We need one plate that ties the two side plates of a small tracked robot together. It is used twice: as the deck, and turned over as the floor of the battery bay. That makes 1,000 a year.

Datum: the middle of the robot across (x), and y positive to the rear.

- The side plates are 185 mm apart inside. Their M3 screws sit at y = -37, 21 and 91, 8 mm from the plate's outer face.
- Two motor brackets stand on the deck, held by M3 screws from below, at x = ±57.5 and ±83, y = 68 and 100. Each passes on a 38 N track pull.
- Three servo horns (8 mm centre hole, four small screws on a 14 mm circle) sit at y = -42, x = 0 and ±49.
- An axle screw head, 7 mm across, stands 4 mm in from each side plate at y = -55, 17 mm below the deck's face.

The deck carries 3 kg. The outer face must stay flat, and use is in dry rooms.

The plate has to reach both side plates and offer them a face to bolt to, so it is a shallow channel: 1.5 mm 5052-H32, laser-cut, with a 14 mm flange bent up along each side. This alloy takes the 1.5 mm inside radius. A die wouldn't pay at 1,000 a year.

With 3 kg spread along the middle line, a simply supported plate sees 29 x 185 / 4 = 1,340 N mm. The section there, less its holes, has a modulus of about 58 mm³, which gives 23 MPa.

The outer bracket holes lie 9.5 mm from the side plates, close to the flanges that pass the track pull on. The flanges start at y = -47, which leaves 4.5 mm to the axle screw's head; ahead of that the plate narrows to a 97 mm nose.

All holes are symmetrical about the middle, so the same part works turned over. Extra holes of 2.5 mm and 3.4 mm are for the owner's equipment.

The part in CadQuery (millimetres):

```python
"""Cross plate. Outer face on z = 0, flanges toward +z."""

import math
import cadquery as cq

DRIVE_Y = 84
M3_CLEAR = 3.4
FRAME_INSIDE = 185
CROSS_T, CROSS_BEND_R = 1.5, 1.5
CROSS_FRONT, CROSS_REAR, CROSS_SHOULDER = -64, 109, -47
CROSS_NOSE_W, CROSS_SHOULDER_W = 97, 168
FLANGE_H, FLANGE_HOLE_DROP, FLANGE_CORNER_R = 14, 8, 2
FLANGE_HOLES_Y = (-37, 21, 91)
SERVO_Y, SERVO_PITCH, SERVO_D, SERVO_CIRCLE = -42, 49, 8, 14  # round servo horn
DECK_HOLE_D, DECK_HOLES = 3.4, [(31.5, -21.5), (59, 10), (31.5, 42)]  # and their mirror images
FINE_D, FINE_ROW_X, FINE_SIDE_X, FINE_SIDE_PITCH = 2.5, (18, 32, 42), 42, 17
MOTOR_FACE_X = 89.5
FOOT_HOLES_X, FOOT_HOLE_PITCH = (-32, -6.5), 32


def polar(radius, angle):
    return radius * math.cos(math.radians(angle)), radius * math.sin(math.radians(angle))


def both_sides(points):
    return [(s * x, y) for x, y in points for s in (1, -1)]


FOOT_HOLES = [(x, s * FOOT_HOLE_PITCH / 2) for x in FOOT_HOLES_X for s in (1, -1)]


def cross_plate_holes():
    """The holes in the flat of the cross plate, as (places, diameter)."""
    servos = [(k * SERVO_PITCH, SERVO_Y) for k in (-1, 0, 1)]
    horn_holes = [(x + dx, y + dy) for x, y in servos for dx, dy in (polar(SERVO_CIRCLE / 2, 90 * k) for k in range(4))]
    rows = [DRIVE_Y + s * FOOT_HOLE_PITCH / 2 for s in (1, -1)]
    fine = [(0, y) for y in rows] + both_sides([(x, y) for x in FINE_ROW_X for y in rows] + [(FINE_SIDE_X, DRIVE_Y + s * FINE_SIDE_PITCH / 2) for s in (1, -1)])
    brackets = both_sides([(MOTOR_FACE_X + x, DRIVE_Y + y) for x, y in FOOT_HOLES])
    return [(servos, SERVO_D), (horn_holes + fine, FINE_D), (both_sides(DECK_HOLES), DECK_HOLE_D), (brackets, M3_CLEAR)]


def cross_plate_plan(half_width):
    right = [(CROSS_NOSE_W / 2, CROSS_FRONT), (CROSS_SHOULDER_W / 2, CROSS_SHOULDER), (half_width, CROSS_SHOULDER), (half_width, CROSS_REAR)]
    return (
        cq.Workplane("XY")
        .polyline(right + [(-x, y) for x, y in reversed(right)])
        .close()
        .extrude(FLANGE_H)
        .edges("|Z")
        .filter(lambda e: abs(e.Center().x) < half_width - 1)
        .fillet(FLANGE_CORNER_R)
    )


def trough(width, bottom, corner_r):
    """A full-length block with its two lower long edges rounded."""
    return (
        cq.Workplane("XY", origin=(0, CROSS_FRONT, bottom))
        .box(width, CROSS_REAR - CROSS_FRONT, FLANGE_H, centered=(True, False, False))
        .edges("|Y and <Z")
        .fillet(corner_r)
    )


plate = (
    trough(FRAME_INSIDE, 0, CROSS_BEND_R + CROSS_T)
    .cut(trough(FRAME_INSIDE - 2 * CROSS_T, CROSS_T, CROSS_BEND_R))
    .intersect(cross_plate_plan(FRAME_INSIDE / 2))
    .edges("|X and >Z")
    .fillet(FLANGE_CORNER_R)
)

for places, d in cross_plate_holes():
    plate = plate.cut(cq.Workplane("XY").pushPoints(places).circle(d / 2).extrude(FLANGE_H))

flange_holes = (
    cq.Workplane("YZ")
    .pushPoints([(y, FLANGE_HOLE_DROP) for y in FLANGE_HOLES_Y])
    .circle(M3_CLEAR / 2)
    .extrude(FRAME_INSIDE, both=True)
)

result = plate.cut(flange_holes)
```
